- A driverless truck has its stop button and key switch on the flat rear deck of a plastic hood, 4 mm thick. This piece backs them up, so that a hard slap on the button doesn't crack the plastic.
- Datum: the stop button's centre; x outward, y rearward, in the deck's plane.
- Key switch: x 55, y 10.
- Both are 22 mm panel controls, in 22.5 mm holes, each with a nut under the hood. The button's head is 48 mm across, its collar 32; the key's collar is 28.
- Flat deck: from y −27 to y 54. A raised cover begins at x −67.
- It must stay put when a control is taken out.
- Indoors; touched by many hands. 150 a year.

A blow on the button must spread over more plastic than its 32 mm collar covers. A flat plate on top of the hood does that, and its edges show, so it is kept neat: 140 × 53 mm with 6 mm corners, within the flat part of the deck.

Laser-cut S235, 2 mm thick, is stiff beside 4 mm of plastic, and the two together are still thin enough for the controls' nuts. Both controls pass through the one plate in 22.5 mm holes, so their nuts clamp plate and hood together.

Two more holes, 4.5 mm for M4 screws, lie between the controls, at x 30, y −13 and y 24. They hold the plate when a switch is changed. The nearer one is 33 mm from the button's centre, clear of its 24 mm head radius, so a key still reaches it.

The plate is painted yellow all over. It is the ground behind an emergency stop, which ISO 13850 wants yellow, so black paint won't do. The paint also keeps the steel from rusting under many hands.

The part in build123d (millimetres):

```python
"""Control plate, drawn in the truck's x and y: the stop button's centre, the brief's datum, is at (190, 318). The underside lies on z = 0."""

import math
from build123d import *

CLEAR = {3: 3.4, 4: 4.5, 5: 5.5, 6: 6.6, 8: 9, 10: 11, 12: 13.5, 16: 17.5}
BUTTONS = {"stop": (190, 318), "key": (245, 328), "reset": (-235, 322), "sounder": (-300, 328)}
CONTROL_HOLE = 22.5  # for 22 mm controls, IEC 60947-5-1
CONTROL_PLATE, CONTROL_PLATE_T, PLATED, CONTROL_PLATE_SCREWS = (160, 300, 297, 350), 2, ("stop", "key"), [(220, 305), (220, 342)]
XY = Plane.XY


def outline(plane, *corners):
    """A closed sketch through corners (u, v), or (u, v, radius) where they are rounded."""
    spots, edges, ends = [Vector(*c[:2]) for c in corners], [], []
    for k, corner in enumerate(corners):
        here = spots[k]
        back, on = (spots[k - 1] - here).normalized(), (spots[(k + 1) % len(spots)] - here).normalized()
        radius, half = corner[2] if len(corner) > 2 else 0, math.radians(back.get_angle(on)) / 2
        reach = radius / math.tan(half)
        crown = here + (back + on).normalized() * (radius / math.sin(half) - radius) if radius else None
        ends.append((here + back * reach, crown, here + on * reach))
    for (start, crown, end), following in zip(ends, ends[1:] + ends[:1]):
        if crown is not None:
            edges.append(Edge.make_three_point_arc(start, crown, end))
        if (following[0] - end).length > 1e-6:
            edges.append(Edge.make_line(end, following[0]))
    return plane * Face(Wire(edges))


def rectangle(plane, u0, u1, v0, v1, radius=0):
    return outline(plane, (u0, v0, radius), (u1, v0, radius), (u1, v1, radius), (u0, v1, radius))


def pad(sketch, amount, way=None, mode=Mode.ADD):
    """Extrudes a sketch along way; without one, along the positive axis that it faces."""
    extrude(sketch, amount, dir=way or tuple(round(abs(v)) for v in sketch.normal_at()), mode=mode)


def holes(plane, diameter, centres):
    """Through holes square to a plane."""
    add([Solid.make_cylinder(diameter / 2, 5000, Plane(origin=plane.from_local_coords((*c, -2500)), z_dir=plane.z_dir)) for c in centres], mode=Mode.SUBTRACT)


with BuildPart() as plate:  # painted yellow all over, as the ground behind an emergency stop, ISO 13850
    pad(rectangle(XY, *CONTROL_PLATE, 6), CONTROL_PLATE_T)
    holes(XY, CONTROL_HOLE, [BUTTONS[button] for button in PLATED])
    holes(XY, CLEAR[4], CONTROL_PLATE_SCREWS)

result = plate.part
```
